- Purpose: carries two polishing heads, their guards and spray nozzles, and is raised and pressed down as one unit.
- Datum: midway between the spindles, which stand 149 mm to each side.
- Each spindle housing has a 66 mm barrel and four M6 screws on 42.5 mm radius, at 45 degrees. Each guard has four M5 screws on 64 mm radius, on the axes.
- Nozzles with M12 threads: 159 mm ahead of each spindle.
- Lift plates, 6 mm thick, centred 47 mm off the middle, have 16 mm tabs at 57 ahead and 15 behind. Actuator ears, also 6 mm, are centred 13.5 mm off the middle.
- Raised, it stops against a tube overhead, 109 mm ahead of the spindles.
- A fixed bracket fills the middle 140 mm from 124 ahead onward.
- Worst load: a 1,500 N stall upward at the ears.
- Wet, acidic. 1,000 a year.

A flat plate holds both spindles parallel without any adjustment, so this is one laser-cut piece of 6 mm S235, powder-coated after its ears and lift plates are welded on.

The outline follows the fixings. Side and rear edges lie 76 mm from the spindles, 12 mm beyond the guard screws. Between the heads the front edge stops at 85 mm, well behind the bracket. Two arms run on to 175 mm; they carry the nozzles, and on the way the pads that meet the overhead tube.

The guard screws are tapped straight into the 6 mm. The housings pass through 66.3 mm holes, so the barrel centres each one.

In a stall the tube holds back 750 N at the pad on each arm, 135.5 mm to the side of the ears and 109 mm ahead of them. The first lever gives 102 N m on a modulus of 868 mm³ beside the ear slots, or 117 MPa, half the yield strength. The second twists each side with 82 N m, which the lift plates take up. At their slots that is 53 MPa of shear on top of 99 MPa of bending, together equal to 135 MPa, or 58% of the yield strength: the highest stress in the plate, and it holds.

CAD program (CadQuery, mm):

```python
"""Deck plate. The front is toward -y. The origin lies on the underside, 243 mm behind the datum midway between the spindles."""

import cadquery as cq

PAD_X = 149
PAD_Y = -243
GUARD_BOLTS = 64
BARREL_D = 66
BOLT_R = 42.5
PLATE = 6
LUG_X = 44
TAB, TAB_PLAY = 16, 0.3  # the lift plates (towers) and the actuator's ears stand in slots for welding
TOWER_TABS = (-300, -228)
CLEVIS_X = 10.5
NOZZLE_Y = -402
CLEAR = {3: 3.4, 4: 4.5, 5: 5.5, 6: 6.6, 8: 9}


def both_sides(corners):
    """The whole of a symmetric outline, from its half at +u."""
    return [*corners, *[(-c[0], *c[1:]) for c in corners[::-1] if c[0]]]


def tab_slots(x, places):
    """Slots for the tabs of two plates whose inner faces lie at x and -x."""
    centres = [(side * (x + PLATE / 2), v) for side in (1, -1) for v in places]
    return cq.Workplane("XY").pushPoints(centres).rect(PLATE + TAB_PLAY, TAB + TAB_PLAY).extrude(PLATE)


corners = both_sides([(PAD_X - 40, -328, 10), (PAD_X - 16, NOZZLE_Y - 16, 12), (PAD_X + 16, NOZZLE_Y - 16, 12), (PAD_X + 40, -320, 20), (PAD_X + 76, -290, 30), (PAD_X + 76, PAD_Y + 76, 60)])
plate = cq.Workplane("XY").polyline([(x, y) for x, y, _ in corners]).close().extrude(PLATE)
for x, y, radius in corners:
    plate = plate.edges("|Z").edges(cq.selectors.NearestToPointSelector((x, y, PLATE / 2))).fillet(radius)

for x in (PAD_X, -PAD_X):
    pad = cq.Workplane("XY", origin=(x, PAD_Y, 0))
    plate = plate.cut(pad.circle((BARREL_D + 0.3) / 2).extrude(PLATE))
    plate = plate.cut(pad.polarArray(BOLT_R, 45, 360, 4).circle(CLEAR[6] / 2).extrude(PLATE))
    plate = plate.cut(pad.polarArray(GUARD_BOLTS, 0, 360, 4).circle(5 / 2).extrude(PLATE))
    plate = plate.cut(cq.Workplane("XY").center(x, NOZZLE_Y).circle(12.3 / 2).extrude(PLATE))

plate = plate.cut(tab_slots(LUG_X, TOWER_TABS)).cut(tab_slots(CLEVIS_X, [PAD_Y]))

result = plate
```
